A stepper drives a toothed belt through this shaft. Positions count from the belt's middle toward the motor.

- Pulley: bore 6, from -13.5 to 6.5, with its set screw at -10.
- Two ball bearings 6 × 13 × 5, inner rings 8.2 across: from 9.6 to 14.6 and from 44 to 49. The inner rings must not creep.
- Between them the housing's bore is 10.
- Coupling: bore 6, from 55.5, at most 9 deep, with its set screw at 60.
- Torque 0.29 N m running, 0.42 N m at most, at 50 rpm, in both directions.
- The belt pulls sideways with 60 N.
- Pulley and coupling must come off by hand for repair.
- The chamber is dusty and may get damp.
- 240 a year.

Damp rules out plain steel, and the loads are small, so free-cutting stainless 303 does. The shaft is 77.5 mm long, turned from 8 mm bright bar. The bar's own surface stays as the 29.4 mm shoulder between the bearings: it backs both inner rings, stays under their 8.2 mm and clears the 10 mm bore.

Each bearing gets a journal of 6.005 mm for a light press fit. Beyond them the ends drop to 5.98 mm, so the bearings pass freely up to their seats, and pulley and coupling slide on and off.

A flat 9 mm long at each end takes the set screw, so torque does not rest on friction and a screw's burr cannot jam the bore. Both flats lie on the same side and are milled in one clamping.

The belt's 60 N, 12.1 mm beyond the first bearing's middle, bends the journal with 34 MPa.

The part in build123d (millimetres):

```python
"""Drive shaft. A tight journal (k5) for each 686 beside the shoulder; the ends are a slip fit, with a flat for the set screw.

x runs toward the motor, and its zero lies 46 beyond the belt's middle."""

from build123d import *

CHAMFER = 0.5  # on the shaft's ends, and the length of the lead-in to each journal
BEARING_ID = 6
BEARING_W = 5
NOSE_X = -38.5
NOSE_LIP = 1
COLLAR_T = 2
CLIP_GROOVE_W = 1.1
WAVE_WASHER_H = 1
SHAFT_X0, SHAFT_X1, SHOULDER_D, FLAT_DEPTH, FLAT_L = -59.5, 18, 8, 0.5, 9
BASE_T = 6


def span(u0, u1, v0, v1, radius=0, mode=Mode.ADD):
    """A rectangle between its four sides."""
    with Locations(((u0 + u1) / 2, (v0 + v1) / 2)):
        if radius:
            RectangleRounded(abs(u1 - u0), abs(v1 - v0), radius, mode=mode)
        else:
            Rectangle(abs(u1 - u0), abs(v1 - v0), mode=mode)


def turned(points, plane=Plane.XY):
    """A half section, points (along the axis, radius), to revolve about X."""
    with BuildSketch(plane) as half:
        Polygon(*points, align=None)
    return half.sketch


BEARING_XS = (NOSE_X + NOSE_LIP + CLIP_GROOVE_W, BASE_T - COLLAR_T - WAVE_WASHER_H - BEARING_W)
SHOULDER_XS = (BEARING_XS[0] + BEARING_W, BEARING_XS[1])
JOURNAL_D = BEARING_ID + 0.005
AXLE_D = BEARING_ID - 0.02

r, journal, (left, right), c = AXLE_D / 2, JOURNAL_D / 2, SHOULDER_XS, CHAMFER
with BuildPart() as shaft:
    revolve(turned([(SHAFT_X0, 0), (SHAFT_X0, r - c), (SHAFT_X0 + c, r), (left - BEARING_W - c, r), (left - BEARING_W, journal), (left, journal), (left, SHOULDER_D / 2),
                    (right, SHOULDER_D / 2), (right, journal), (right + BEARING_W, journal), (right + BEARING_W + c, r), (SHAFT_X1 - c, r), (SHAFT_X1, r - c), (SHAFT_X1, 0)]), Axis.X)
    with BuildSketch(Plane.XY.offset(BEARING_ID / 2 - FLAT_DEPTH)):
        span(SHAFT_X0, SHAFT_X0 + FLAT_L, -r, r)
        span(SHAFT_X1 - FLAT_L, SHAFT_X1, -r, r)
    extrude(amount=FLAT_DEPTH, mode=Mode.SUBTRACT)

result = shaft.part
```
